Design the axle that carries and drives one wheel of an outdoor robot. Take the inboard face of the inner bearing as zero, outward positive. Two bearings with 12 mm bores and 17.1 mm inner rings sit at 0 to 8 and 22 to 30 mm, with a loose spacer between. Inboard, a 20 mm coupling disc ends at -3.8 mm, with a slot 5 mm wide and 2.5 mm deep across its face; the bore round it is 21 mm. Outboard, a wheel hexagon with an 8.1 mm bore bears on the outer bearing's inner ring, and a 3 mm cross pin at 40.5 mm drives it. Rim, washer and M8 locknut follow, up to 60 mm. Peak torque is 3 N m. The tyre, of 76 mm radius and centred at 39.5 mm, brings 85 N upward and 68 N sideways at the ground. Twenty a year.

One piece takes the torque from the coupling and the bending from the wheel. I use stainless steel 420 bar, bought tempered to 800 MPa, so nothing warps in hardening afterwards. It is turned between chuck and centre, and the 12 mm journal is ground to js5.

The inboard head is 20 mm across, with a milled tenon 4.96 mm wide and 2.5 mm high that slides in the coupling's slot with 0.3 mm free at its tip. A 16 mm collar beside it bears on the inner ring only.

The journal ends 0.5 mm short of the outer bearing's face. The nut therefore clamps hexagon, rings and spacer against the collar, and not against a step in the axle.

The stub is 10 mm from the journal out to 43.5 mm, because the pin's hole weakens it there. The side load's 5.2 N m reverses with every turn of the wheel, and the hole's edge raises the stress about 1.8 times. With 8 mm the modulus at the hole would be about 18 mm³, and the stress 285 MPa, or some 510 MPa at the edge, where this steel bears roughly 300 MPa without end. With 10 mm the modulus is about 48 mm³, and the edge sees about 195 MPa. At peak torque the pin carries 300 N of shear on each side, or 42 MPa.

I ask the hexagon's designer to have it bored out from 8.1 to 10.1 mm. It ends at 44 mm, 0.5 mm beyond the stub's step, so the nut clamps the rim against the hexagon and not against the step. Most of the wheel's bending thus enters the axle inboard of the step. From there outward the stub is 8 mm, for the M8 nut, and its end stands 3 mm beyond the locknut.

The part in build123d (millimetres):

```python
"""Axle. z = 0 is the tip of the tenon, 6 mm inboard of the inner bearing's inboard face, and z runs outward.
The constants count from the robot's middle plane, which puts that face at 168."""

from build123d import *

PLATE = 8
TUB_Y = 150
TUB_IN = TUB_Y - PLATE
MOTOR_OUT = 18
SLIP = 0.04  # off the tenon's width, so that it slides in the disc's slot
BEARING = (12, 28, 8, 17.1)  # 6001: bore, outside, width, inner ring
BEARING_IN, BEARING_OUT = 168, 190
COUPLING_D = 20
COUPLING_L = 10
COUPLING_GAP = 0.3
DISC_T = 6.4
TENON_W = 5
TENON_H = 2.5
COUPLING_Y = TUB_IN + MOTOR_OUT - TENON_H - COUPLING_L  # where the coupling's hub on the motor's shaft begins; its outer end is flush with that shaft's end
DISC_Y = COUPLING_Y + COUPLING_L + COUPLING_GAP
AXLE_FROM = DISC_Y + DISC_T + COUPLING_GAP - TENON_H
AXLE_END = 231
COLLAR_D = 16
COLLAR_L = 1
STUB_D = 8
HUB_SEAT_D = 10  # the stub under the hexagon, where the pin's hole weakens it
HUB_SEAT_END = 211.5  # 0.5 mm short of the hexagon's end, so that the rim seats on the hexagon
AXLE_PIN_Y = 208.5
HUB_Y = BEARING_OUT + BEARING[2]
UP = (Align.CENTER, Align.CENTER, Align.MIN)
DOWN = (Align.CENTER, Align.CENTER, Align.MAX)


def at(origin, z=(0, 0, 1), x=None):
    return Location(Plane(origin=origin, x_dir=x, z_dir=z))


def bore(d, depth):
    Cylinder(d / 2, depth, align=DOWN, mode=Mode.SUBTRACT)


def half_section(points):
    """The section of a turned piece, as (radius, z)."""
    with BuildSketch(Plane.XZ) as section:
        with BuildLine():
            Polyline(*points, close=True)
        make_face()
    return section.sketch


def axle_line(journal=BEARING[0]):
    """The axle's outside, from its threaded end to the top of its tenon at z = 0."""
    h, c, j, g, s = COUPLING_D / 2, COLLAR_D / 2, journal / 2, HUB_SEAT_D / 2, STUB_D / 2
    line = [(s - 0.9, AXLE_END), (s, AXLE_END - 0.9), (s, HUB_SEAT_END), (g - 0.3, HUB_SEAT_END), (g, HUB_SEAT_END - 0.3), (g, HUB_Y - 0.5), (j - 0.5, HUB_Y - 0.5), (j, HUB_Y - 1), (j, BEARING_IN), (c - 0.3, BEARING_IN), (c, BEARING_IN - 0.3),
            (c, BEARING_IN - COLLAR_L), (h - 0.3, BEARING_IN - COLLAR_L), (h, BEARING_IN - COLLAR_L - 0.3), (h, AXLE_FROM)]
    return [(r, y - AXLE_FROM) for r, y in line]


with BuildPart() as axle:
    revolve(half_section([(0, AXLE_END - AXLE_FROM), *axle_line(), (0, 0)]), Axis.Z)
    with GridLocations(0, COUPLING_D + TENON_W - SLIP, 1, 2):
        Box(2 * COUPLING_D, COUPLING_D, TENON_H, align=UP, mode=Mode.SUBTRACT)  # leaves the tenon for the coupling's disc
    with Locations(at((0, HUB_SEAT_D, AXLE_PIN_Y - AXLE_FROM), (0, 1, 0))):
        bore(3, 2 * HUB_SEAT_D)

result = axle.part
```
